Between a servo motor and the strain-wave reducer of a robot's shoulder sits one piece that centres both and keeps the reducer's grease out of the motor. The reducer's rear flange is Ø138, with a Ø90 pilot 3 mm high and twelve M6 screws on Ø125 that pass on into the arm; the motor has a Ø70 pilot 2.5 mm high, four M5 on Ø90 and a Ø19 shaft that reaches 35 mm and must end 19 mm inside the reducer's rear face. Everything enters through a Ø138.3 bore; the motor weighs 3.4 kg, peaks at about 6.6 N m and turns at up to 4,733 rpm, a cable bracket needs two M3 on the motor side at (13, −48) and (21, −48) from the axis, with the first M6 at 15° and the first M5 at 45° from x, and 400 are built a year.

The shaft fixes the thickness: 35 − 19 = 16 mm between motor face and reducer. All the fits are round and share one axis, so the piece is turned from 6061-T6 bar. At Ø137.6 it passes the bore.

From the reducer side the bore steps through an O-ring recess of Ø94.2, the Ø90 pilot, a Ø24 web, a Ø30 seat for a 19 × 30 × 7 shaft seal and the motor's Ø70 pilot. The O-ring closes the outer joint and the lip seal the shaft, so grease has no way to the motor.

Twelve 6.6 mm holes let the reducer's own screws clamp the adapter as well, with no second set. The M5 motor threads are blind and end 2.8 mm short of the Ø90 bore behind them, so they open no leak.

The model, in CadQuery:

```python
"""Motor adapter. z runs from the reducer's output face toward the motor: the reducer side lies at z = 54, the motor side at z = 70."""

import math
import cadquery as cq

DRILL_POINT = math.tan(math.radians(20)) / 2  # height of a 140 degree point, per diameter
PITCH = {3: 0.5, 5: 0.8}
CLEAR = {6: 6.6}

GEAR_FLANGE, GEAR_BACK, GEAR_PILOT, GEAR_TIP = 138, 54, 90, 35
GEAR_RING = (125, 12, 6)  # circle, count, screw
MOTOR_FLANGE, MOTOR_PILOT, MOTOR_REACH = 8, 70, 35
MOTOR_CIRCLE, MOTOR_COUNT, MOTOR_SCREW = 90, 4, 5
SHAFT_SEAL = (19, 30, 7)
BRACKET_SHEET = 3

ADAPTER_FACE = GEAR_TIP + MOTOR_REACH
LEAD = 0.3  # lead-in on every square outer corner


def tap(size, length, grip):
    """A tapped hole's tool, going down from z = 0."""
    pitch = PITCH[size]
    core, thread = size - pitch, length - grip + 2 * pitch
    deep = thread + 2 * pitch
    return (
        cq.Workplane("XZ")
        .polyline([
            (0, 0.1),
            (size / 2, 0.1),
            (size / 2, -thread),
            (core / 2, -thread),
            (core / 2, -deep),
            (0, -deep - core * DRILL_POINT),
        ])
        .close()
        .revolve(360, (0, 0, 0), (0, 1, 0))
        .val()
    )


outer = (GEAR_FLANGE - 0.4) / 2
recess = (GEAR_PILOT + 4.2) / 2
gear_pilot = GEAR_PILOT / 2
bore = 24 / 2
seal = SHAFT_SEAL[1] / 2
motor_pilot = MOTOR_PILOT / 2

outside = [
    (outer - LEAD, GEAR_BACK),
    (outer, GEAR_BACK + LEAD),
    (outer, ADAPTER_FACE - LEAD),
    (outer - LEAD, ADAPTER_FACE),
]
inside = [
    (recess + LEAD, GEAR_BACK),
    (recess, GEAR_BACK + LEAD),
    (recess, 55.2),
    (gear_pilot + LEAD, 55.2),
    (gear_pilot, 55.2 + LEAD),
    (gear_pilot, 57.2),
    (bore + LEAD, 57.2),
    (bore, 57.2 + LEAD),
    (bore, 59.5 - LEAD),
    (bore + LEAD, 59.5),
    (seal, 59.5),
    (seal, 66.7 - LEAD),
    (seal + LEAD, 66.7),
    (motor_pilot, 66.7),
    (motor_pilot, ADAPTER_FACE - LEAD),
    (motor_pilot + LEAD, ADAPTER_FACE),
]

face = cq.Workplane("XY", origin=(0, 0, ADAPTER_FACE))

adapter = (
    cq.Workplane("XZ")
    .polyline(outside + inside[::-1])
    .close()
    .revolve(360, (0, 0, 0), (0, 1, 0))
    .copyWorkplane(face)
    .polarArray(GEAR_RING[0] / 2, 180 / GEAR_RING[1], 360, GEAR_RING[1])
    .hole(CLEAR[GEAR_RING[2]])
)

motor_tap = tap(MOTOR_SCREW, 14, MOTOR_FLANGE)
ADAPTER_SCREWS = face.polarArray(MOTOR_CIRCLE / 2, 45, 360, MOTOR_COUNT).eachpoint(
    lambda loc: motor_tap.moved(loc), True
)

bracket_tap = tap(3, 8, BRACKET_SHEET)
LONG_BRACKET_SCREWS = face.pushPoints([(13, -48), (21, -48)]).eachpoint(
    lambda loc: bracket_tap.moved(loc), True
)  # the cable bracket's leg reaches past the motor's stator

result = adapter.cut(ADAPTER_SCREWS).cut(LONG_BRACKET_SCREWS)
```
